- Swinging lever that ends the turn of a robot's base just past 180 degrees either way, and absorbs a runaway.
- Datum: its pivot, a 20 mm shoulder screw with 20.2 mm free between the base's floor and the screw's head.
- The robot turns about an axis 300 mm ahead of the pivot. A 24 mm pin on its underside runs on a 180 mm radius about that axis; its end is 10 mm above the floor, and the underside 24 mm.
- Two 26 mm buffers stand 21.2 mm ahead and 36.7 mm to each side. The lever meets them at 15 degrees.
- At 21 degrees its flank lands on an iron cheek, 48 to 80 mm from the pivot.
- Runaway energy: 1,100 J. The lever may be scrapped afterwards but must not break. The pin and its seat are designed for 56 kN.
- Indoors, dusty. 400 a year.

The lever has to absorb 1,100 J once without breaking, so it should bend. Soft S355 plate does that; a hardened lever would pass the blow to the pin. It is laser-cut from 20 mm plate, and only the pivot is machined: its hole is reamed and its top spot-faced. At a true 20 mm the bare plate would leave 0.2 mm of play under the screw's head, but rolled plate may be up to about 1 mm thicker, and the head would then clamp the lever by 0.8 mm. So the spot face, 40 mm across, leaves 19.8 mm of thickness, within 0.2 mm. The head then has 0.4 mm of play, and never less than 0.2 mm.

The body is 34 mm wide, which puts its flanks on the buffers at 15 degrees. It keeps that width to 76 mm from the pivot, about where the cheek ends and the bend forms. Taking 400 MPa for the steel as it flows, the plastic moment is 400 x 20 x 34²/4 = 2,312 N m. The pin pushes about 41.6 mm beyond the cheek, so the lever gives at 56 kN. The energy is used up in 1,100/2,312 = 0.48 rad, or 27 degrees.

Beyond the neck it tapers to a 10 mm tip radius and ends 160 mm from the pivot, 40 mm past the pin's circle, so the pin still holds it as it bends. It is blackened.

The model, in FreeCAD:

```python
"""Stop dog."""

import FreeCAD as App
import Part
from FreeCAD import Vector
from math import acos, atan2, cos, dist, pi, sin

DOG_T = 20
DOG_SPOT = (40, 0.2)  # the spot face under the screw's head: it leaves 19.8, within 0.2, however thick the plate is rolled
DOG_W, DOG_NECK, DOG_TIP, DOG_PIN = 34, 76, (150, 0, 10), (20, 40, 16)  # it tapers from its neck, where it bends; the pin's shoulder and thread


def arcs_of(circles):
    """For each circle the start, middle and end of its arc in a band laid round all of them."""
    pairs = zip(circles, circles[1:] + circles[:1])
    normals = [atan2(b[1] - a[1], b[0] - a[0]) - acos((a[2] - b[2]) / dist(a[:2], b[:2])) for a, b in pairs]
    arcs = []
    for (u, v, r), first, last in zip(circles, normals[-1:] + normals, normals):
        sweep = (last - first) % (2 * pi)
        arcs.append([Vector(u + r * cos(first + sweep * k), v + r * sin(first + sweep * k), 0) for k in (0, 0.5, 1)])
    return arcs


def band(circles):
    """The wire of straight lines and arcs round the circles."""
    arcs = arcs_of(circles)
    edges = []
    for a, b in zip(arcs, arcs[1:] + arcs[:1]):
        edges += [Part.Arc(*a).toShape(), Part.LineSegment(a[2], b[0]).toShape()]
    return Part.Wire(edges)


def plate_piece(outline, thickness, cuts):
    """A laser-cut plate on z = 0, with what is machined after."""
    plate = Part.Face(band(outline)).extrude(Vector(0, 0, thickness))
    for tool in cuts.values():
        plate = plate.cut(tool)
    return plate


def bore(d, depth):
    return Part.makeCylinder(d / 2, depth, Vector(0, 0, DOG_T - depth))


DOG = [(0, 0, DOG_W / 2), (DOG_NECK, 0, DOG_W / 2), DOG_TIP, (DOG_NECK, 0, DOG_W / 2)]
DOG_CUTS = {"pivot": bore(DOG_PIN[0], DOG_T + 2), "head seat": bore(*DOG_SPOT)}

result = plate_piece(DOG, DOG_T, DOG_CUTS)
Part.show(result)
```
